Two of these posts stand on the travelling table of a pipe saw, and each carries one bearing eye of the swinging saw head and one arm of the air cylinder that swings it. Taking heights from the table and distances from the pivot's axis toward the pipe, the table has holes for M10 screws from below at 12 and 40 mm; the eye's sole is 160 mm up and 30 mm thick, with two holes for M8 screws at 43 mm, 15 mm apart; and the arm's foot bears on an upright face 5 mm on the other side of the axis, with M10 threads 94 and 124 mm up, and cannot be reached from its own side. The cylinder's pin is 217 mm out on that side and presses down on one arm with up to 640 N; the saw works indoors, and 40 posts are needed a year.

Each post links three things that meet at right angles, and a plain bar does that. I use bright S235 flat bar of 60 × 30 mm, as thick as the eye above it. It is sawn, and both ends are milled to a height of 160 mm. The two posts must match, or the pivot shaft would tilt.

Both ends are tapped, M10 below and M8 above. The arm's screws pass right through the 60 mm width from the pipe's side, with their heads sunk 11 mm, because the foot cannot be reached from behind.

These cross holes are the weakest place. With the 18 mm counterbore the section modulus there is about 9,200 mm³. Taking the push as vertical, 640 N × 240 mm = 154 N m, which gives 17 MPa. Mild steel is ample, and the post stays stiff under the saw.

The model, in CadQuery:

```python
"""Pivot post."""

import cadquery as cq

TABLE_Z = 180
PIVOT_X = -227
POST_X = (-232, -172)
POST_T = 30
POST_TOP = 340
POST_SCREWS_X = (-215, -187)
BLOCK_SCREW_X = -184
ARM_FOOT_SCREWS_Z = (274, 304)
CLEAR = {3: 3.4, 4: 4.5, 5: 5.5, 6: 6.6, 8: 9, 10: 11, 12: 13.5, 16: 17.5}
COARSE = {3: 0.5, 4: 0.7, 5: 0.8, 6: 1, 8: 1.25, 10: 1.5, 12: 1.75, 16: 2, 20: 2.5, 24: 3}
SUNK_M10 = (18, 11)  # counterbore


def core_size(d):
    return round(d - COARSE[d], 1)


def tap_blind(points, d, depth):
    """A blind thread; its core is drilled three pitches deeper."""
    return points.cboreHole(core_size(d), d, depth, depth + 3 * COARSE[d])


BLOCK_SCREWS_Y = (-7.5, 7.5)

height = POST_TOP - TABLE_Z
post = (
    cq.Workplane("XY")
    .box(POST_X[1] - POST_X[0], POST_T, height, centered=(False, True, False))
    .translate((POST_X[0] - PIVOT_X, 0, 0))
)
post = tap_blind(
    post.faces("<Z").workplane(origin=(0, 0, 0)).pushPoints([(x - PIVOT_X, 0) for x in POST_SCREWS_X]),
    10,
    24,
)
post = tap_blind(
    post.faces(">Z").workplane(origin=(0, 0, 0)).pushPoints([(BLOCK_SCREW_X - PIVOT_X, y) for y in BLOCK_SCREWS_Y]),
    8,
    18,
)
post = (
    post.faces(">X")
    .workplane(origin=(0, 0, 0))
    .pushPoints([(0, z - TABLE_Z) for z in ARM_FOOT_SCREWS_Z])
    .cboreHole(CLEAR[10], *SUNK_M10)
)

result = post
```
